A drill held in a collet chuck needs a firm, adjustable stop behind its shank. The chuck's body has an M18 × 1.5 thread for it, 68 mm long. Measured forwards from the rear end of that thread, the shank's end must find support anywhere from 31 to 60 mm. Behind the thread is a 22.25 mm passage; ahead of it is an 18.2 mm bore.

The shank is 12 mm across with a flat end and a coolant hole in its middle. It pushes back with up to 3 kN. Coolant at 70 bar comes from the rear and has to enter the cutter through an opening at least 5 mm clear.

The setter turns the stop with a long 6 mm hexagon key, from the front or the rear. Quantity: 3,000 a year.

One hole does two jobs here: a through hexagon of 6.1 mm takes the key from both ends and passes the coolant. It is broached in a 6.3 mm pilot, slightly over the flats, so the broach cuts only the corners and 6.3 mm stays clear.

The front has a 120 degree cone, 14 mm wide. The rim of the 12 mm shank seats in it, which centres the shank's end and leads the flow into the cutter. This is metal on metal, so its tightness at 70 bar needs a test.

At 20 mm long, the screw stays wholly in the thread over the range asked. Its 18 mm between chamfers is twelve turns, and 3 kN shears them at only about 4 MPa. The 1 mm chamfers go below the thread's root, so it starts cleanly from either end.

I turn it from 42CrMo4 bar, then harden it against wear from the key and shank, and blacken it.

CAD program (FreeCAD, mm):

```python
"""Stop screw. Z points forwards, from 0 at the screw's front face, not from the rear end of the body's thread."""

import math

import FreeCAD as App
import Part
from FreeCAD import Vector

THREAD_CHAMFER = 1
STOP_D, STOP_L, KEY_AF, KEY_PILOT = 18, 20, 6.1, 6.3
CUP_D, CUP_ANGLE = 14, 120  # the shank's end seats in this cone, which leads the coolant into the cutter

screw = Part.makeCylinder(STOP_D / 2, STOP_L, Vector(0, 0, -STOP_L))
rims = [e for e in screw.Edges if isinstance(e.Curve, Part.Circle)]
screw = screw.makeChamfer(THREAD_CHAMFER, rims)

cup_depth = CUP_D / 2 / math.tan(math.radians(CUP_ANGLE / 2))
cup = Part.makeCone(0, CUP_D / 2, cup_depth, Vector(0, 0, -cup_depth))
pilot = Part.makeCylinder(KEY_PILOT / 2, STOP_L, Vector(0, 0, -STOP_L))
screw = screw.cut(pilot).cut(cup)

key_r = KEY_AF / 2 / math.cos(math.pi / 6)
corners = [
    Vector(key_r * math.cos(i * math.pi / 3), key_r * math.sin(i * math.pi / 3), 0)
    for i in range(6)
]
key = Part.Face(Part.makePolygon(corners + corners[:1])).extrude(Vector(0, 0, -STOP_L))
screw = screw.cut(key)

result = screw
Part.show(result)
```
